An operator's console is a folded sheet skin, open at its sides. The right side needs a wall that also holds a USB socket.

- Coordinates: y backward from the frame's front, z up from the floor.
- Outer face of the skin: (-1.5, 873.6), (-169.7, 716.8), (-169.7, 626), (-100, 626), (-100, 259), (-2, 88). The sheet is 1.9 mm, inside bend radius 2 mm.
- The wall lies within the skin, is welded to it, and meets the frame's front at y 0, on tubes from z 85 to 148.5 and from z 763 to 826.5, their corners rounded by 4.8 mm, and on a sheet above them up to z 872. Between these tubes the console's back, a 1.9 mm sheet, has its front face at y 6.
- The socket is a 22 mm panel unit at y -150, z 706, with a 28 mm bezel outside and a nut 27 mm across flats inside.
- Plugging in pushes with about 50 N.
- Yearly need: 200.

The wall keeps the skin's folds at their angles and has to stop dust, and 50 N on a socket close to a welded corner is a light load. Flat DC01 of 1.9 mm does it, and matches the skin for welding.

Its laser-cut outline follows the skin's inner face, so the cheek itself sets the desk's slope when the two are tacked together. The back edge lies at y 0, against the frame. If it were straight all the way, it would let dust in: between the two tubes it would leave a slit 6 mm wide and 614.5 mm high to the console's back. So the back edge has a tongue that reaches to y 5.5 from z 149 to 762.5, and the gap left round the tongue, 0.5 mm and up to 2.4 mm at the tubes' rounded corners, is closed with sealant once the cheek is welded in.

The socket's hole is 22.3 mm, for a 22 mm barrel. Its centre is 17.8 mm from the front fold's inner face, which leaves room for the 14 mm radius of the bezel and the 15.6 mm corners of the nut.

CAD program (CadQuery, mm):

```python
"""Socket cheek."""

import math
import cadquery as cq

SHEET = 1.9
BEND_R = 2
FRAME_LOW = 85
CONSOLE_Y = -100
DESK_TOP = 875
DESK_LOW = 626
DESK_ANGLE = 43
DESK_LONG = 232
USB_AT = (-150, 706)
TONGUE_Y, TONGUE_Z = 5.5, (149, 762.5)  # 0.5 clear of the console's back and of the frame's tubes


def polar(r, angle):
    return (r * math.cos(math.radians(angle)), r * math.sin(math.radians(angle)))


def beside(line, t, radius):
    """The corners (u, v, radius) of a bent sheet's face t to the left of the line."""
    ways = [(cq.Vector(b) - cq.Vector(a)).normalized() for a, b in zip(line, line[1:])]
    far = []
    for point, a, b in zip(line, ways[:1] + ways, ways + ways[-1:]):
        shift, turn = cq.Vector(-a.y - b.y, a.x + b.x) * (t / (1 + a.dot(b))), a.cross(b).z
        far.append((point[0] + shift.x, point[1] + shift.y, (radius + t * (turn < 0)) * (abs(turn) > 1e-6)))
    return far


DESK_NOSE = (-polar(DESK_LONG, DESK_ANGLE)[0], DESK_TOP - polar(DESK_LONG, DESK_ANGLE)[1])
CONSOLE = [(-polar(2, DESK_ANGLE)[0], DESK_TOP - polar(2, DESK_ANGLE)[1]), DESK_NOSE, (DESK_NOSE[0], DESK_LOW), (CONSOLE_Y, DESK_LOW),
           (CONSOLE_Y, 259), (-2, FRAME_LOW + 3)]


def make_console_cheek():
    inside = beside(CONSOLE, SHEET, BEND_R)
    points = [(y, z) for y, z, _ in inside] + [(0, inside[-1][1]), (0, inside[0][1] - 1)]
    cheek = cq.Workplane("YZ").polyline(points).close().extrude(SHEET)
    for y, z, radius in inside:
        if radius:
            cheek = cheek.edges(cq.selectors.NearestToPointSelector((SHEET / 2, y, z))).fillet(radius)
    return cheek


# The tongue shuts the slit to the console's back, between the frame's tubes
tongue = (
    cq.Workplane("YZ")
    .moveTo(-1, TONGUE_Z[0])
    .lineTo(TONGUE_Y, TONGUE_Z[0])
    .lineTo(TONGUE_Y, TONGUE_Z[1])
    .lineTo(-1, TONGUE_Z[1])
    .close()
    .extrude(SHEET)
)
usb = cq.Workplane("YZ").moveTo(*USB_AT).circle(22.3 / 2).extrude(SHEET)

result = make_console_cheek().union(tongue).cut(usb)
```
